- One of two upright shafts on which a screed robot's tool head rises and falls by 100 mm; 600 a year.
- Lower and upper end plates face each other 188 mm apart. Each has a recess, 16 mm across and 5 mm deep, with a countersunk M6 hole through its middle. The plates are 12 and 15 mm thick.
- Two ball bushes for 16 mm shafts run on it, their centres 44.5 mm apart.
- The bushes push sideways in opposite directions, up to 900 N each.
- A rubber wiper rubs below the lower bush. Fine wet cement gets close.

Balls run straight on this surface, so it must be hard and ground. Hardened, chromed 16 mm shaft is sold that way, and the chrome resists wet cement. Only the ends need work.

The bushes' couple can't bend it with more than 900 N × 44.5 mm = 40 N m. On a 16 mm section that is 100 MPa, low for this steel.

It is cut to 198 mm: 188 mm between the plates plus 5 mm in each recess. The recesses take the side load, so the screws only clamp. Each end has an M6 thread 15 mm deep, which leaves room beyond the tip of a 20 mm countersunk screw. A 1 mm chamfer at both ends leads the shaft into its recess and past the wiper's lip.

CAD program (OpenSCAD, mm):

```openscad
// Guide shaft.

$fn = 96;
eps = 0.01;

M6_PITCH = 1;

GUIDE_D = 16;
GUIDE_RECESS = 5;
GUIDE_CHAMFER = 1;
LIFT = [-30, 70];
SLIDE_LOW = 124;
SLIDE_TOP = 212;
BASE_TOP = SLIDE_LOW - LIFT[1];
CROWN_LOW = SLIDE_TOP - LIFT[0];

// Blind thread, down from z = 0: the tap drill goes two pitches deeper and ends in its point.
module tapped(m, pitch, depth) {
    core = m - pitch;
    floor_z = depth + 2 * pitch;
    rotate_extrude()
        polygon([
            [0, eps],
            [m / 2, eps],
            [m / 2, -depth],
            [core / 2, -depth],
            [core / 2, -floor_z],
            [0, -floor_z - 0.3 * core]
        ]);
}

// Round bar about the origin, chamfered at both ends.
module bar(d, length, c) {
    r = d / 2;
    h = length / 2;
    rotate_extrude()
        polygon([
            [0, -h],
            [r - c, -h],
            [r, -h + c],
            [r, h - c],
            [r - c, h],
            [0, h]
        ]);
}

end = (CROWN_LOW - BASE_TOP) / 2 + GUIDE_RECESS;

difference() {
    bar(GUIDE_D, 2 * end, GUIDE_CHAMFER);
    for (turn = [0, 180])
        rotate([turn, 0, 0])
            translate([0, 0, end])
                tapped(6, M6_PITCH, 15);
}
```
